- Job: a dark decorative band across the front of a toy robot's waist.
- Datum: the torso's upright centre axis, with heights above the floor.
- It lies on the chest's curved skin. The skin stands 22.5 mm in front of the axis at height 165 (half width 25), 23 mm at 169 (28.5) and 23.5 mm at 177 (33).
- The chest is moulded in ABS, and its wall is 2 mm thick. It has two straight holes of 2.5 mm, running front to back, 10.8 mm either side of centre at height 173.3.
- A round badge of 8.5 mm sits on the centre line at height 176.5 and must stay clear.
- The chest's lower edge is at height 157.5.
- It sees fingers, knocks and falls, and carries no working load. A child must not be able to pick it off.
- 100,000 a year.

The band has to look like part of the chest and give fingernails little edge to lift. I make it a skin 1.15 mm thick that follows the chest's own curve, with 0.05 mm beneath it for cement. ABS bonds well and takes the colour without paint.

It is injection moulded, with the parting on the curve of the chest and the gate at one end. Two 2.4 mm pegs enter the chest's holes. They place the band while the cement sets, and run straight front to back, the way both the mould and the chest's holes open.

The outline is 47 mm wide seen from the front and runs from height 162.5 to 177.3. Its top edge dips to 170.3 in the middle, which leaves about 2 mm below the badge's rim.

The two ends are blunt. If they were only cut straight front to back, where the chest's skin curves away, their lower corners would thin from 1.15 mm to nothing over about 2.5 mm. Such a feather edge fills badly, chips and invites a fingernail. So each end has a blunt face, nearly square to the skin and over 0.5 mm high; the width stays 47 mm. These faces look backward, so the mould's rear half forms them: at the two ends the parting steps out from the chest's curve to their outer edges.

The part in CadQuery (millimetres):

```python
"""Waist trim."""

import math
import cadquery as cq

DRAFT = 0.7
CHEST = ((153, 24, -23, 21, 3.4, 4), (161, 25, -23.5, 21, 3.3, 4), (165, 25, -22.5, 21.5, 3, 4), (169, 28.5, -23, 22.5, 2.8, 3.8),
         (177, 33, -23.5, 23.5, 2.7, 3.6, 0, 1), (187, 36, -24, 24, 2.6, 3.5, 0, 4.5), (192, 36.5, -27, 24, 2.7, 3.5, 0, 6.5),
         (201, 36.5, -27, 24, 2.7, 3.5, 0, 4), (210, 35, -24, 23, 2.9, 3.5, 0, 1), (217, 32.5, -19, 19.5, 3.2, 3.5), (224, 25, -10, 12, 3, 3))
WAIST_HALF = ((3.3, 162.5), (5, 168), (8.5, 169), (13, 167), (16, 164), (23.5, 164), (23.5, 167), (17, 167.3), (13, 170.8), (14.3, 175),
              (9.7, 177.3), (7, 172), (4, 170.3))
WAIST_PEGS, PEG_D = ((-10.8, 173.3), (10.8, 173.3)), 2.4


def both_ways(half):
    """The corners of a symmetric outline from those of its +u half."""
    return [*half, *((-u, v) for u, v in reversed(half))]


def eased(rows, step):
    """Rows at even steps, on curves that pass through the given ones and never overshoot them."""
    rows = [(*row, 0, 0)[:8] for row in rows]
    gaps = [math.hypot(b[0] - a[0], max(abs(v - u) for u, v in zip(a[1:4], b[1:4]))) for a, b in zip(rows, rows[1:])]
    rates = [[(v - u) / h for u, v in zip(a, b)] for a, b, h in zip(rows, rows[1:], gaps)]
    slopes = [rates[0], *([2 * p * q / (p + q) if p * q > 0 else 0 for p, q in zip(a, b)] for a, b in zip(rates, rates[1:])), rates[-1]]
    found, count = [], round(sum(gaps) / step)
    for i in range(count + 1):
        s, k = i * sum(gaps) / count, 0
        while k < len(gaps) - 1 and s > gaps[k]:
            s, k = s - gaps[k], k + 1
        t, h = s / gaps[k], gaps[k]
        found.append([(1 + 2 * t) * (1 - t) ** 2 * a + t * (1 - t) ** 2 * h * p + t * t * (3 - 2 * t) * b + t * t * (t - 1) * h * q
                      for a, b, p, q in zip(rows[k], rows[k + 1], slopes[k], slopes[k + 1])])
    return found


def arch(row, spans=16):
    """Points on the front half of a row. Its flanks lean in from the parting, for draft."""
    z, half, front, _, full, _, widest, sag = row
    points, lean = [], 2 * math.sin(math.radians(DRAFT))
    for k in range(spans + 1):
        turn = math.pi * (k / spans - 1)
        reach = (abs(math.cos(turn)) ** full + abs(math.sin(turn)) ** full) ** (-1 / full)
        x, y = half * reach * math.cos(turn), (widest - front) * reach * math.sin(turn)
        x *= 1 - lean * abs(y) / half
        points.append(cq.Vector(x, widest + y, z - sag * (1 - (x / half) ** 2)))
    return points


def form(rows, inset=0.0, step=3.0):
    """The front half of a smooth body through rows, inset under its skin. It reaches a little past its parting."""
    grid, wires, way = [arch(row) for row in eased(rows, step)], [], cq.Vector(0, -1, 0)
    for i, ring in enumerate(grid):
        below, above, last = grid[max(i - 1, 0)], grid[min(i + 1, len(grid) - 1)], len(ring) - 1
        across = [way, *(ring[k + 1] - ring[k - 1] for k in range(1, last)), way * -1]
        points = [p - t.cross(a - b).normalized() * inset for p, t, a, b in zip(ring, across, above, below)]
        if i in (0, len(grid) - 1):
            level = sum(p.z for p in points) / len(points)
            points = [cq.Vector(p.x, p.y, level) for p in points]
        past = way * -(1 + max(inset, 0) / 4)
        curve = cq.Edge.makeSpline([points[0] + past, *points, points[-1] + past], parameters=[-0.4, *range(last + 1), last + 0.4])
        wires.append(cq.Wire.assembleEdges([curve, cq.Edge.makeLine(curve.endPoint(), curve.startPoint())]))
    return cq.Workplane(obj=cq.Solid.makeLoft(wires))


def make_waist_trim():
    outline = cq.Workplane("XZ").workplane(offset=5).polyline(both_ways(WAIST_HALF)).close().extrude(25)
    trim = form(CHEST, -1.2, 2.5).intersect(outline).cut(form(CHEST, -0.05, 2.5))

    # Blunt ends: their faces lean forward with height, as the chest widens, and take off the feather edges.
    lean = math.tan(math.radians(30)) * math.hypot(30, 20) / 30
    corners = ((0, 0), (30, -20), (30, 20), (-30, 20), (-30, -20))
    base = cq.Wire.makePolygon([cq.Vector(x, y + lean * (167 - 160), 160) for x, y in corners], close=True)
    trim = trim.cut(cq.Workplane(obj=cq.Solid.extrudeLinear(base, [], cq.Vector(0, -lean * 10, 10))))

    pegs = cq.Workplane("XZ").workplane(offset=20).pushPoints(WAIST_PEGS).circle(PEG_D / 2).extrude(3.2)
    return trim.union(pegs)


result = make_waist_trim()
```
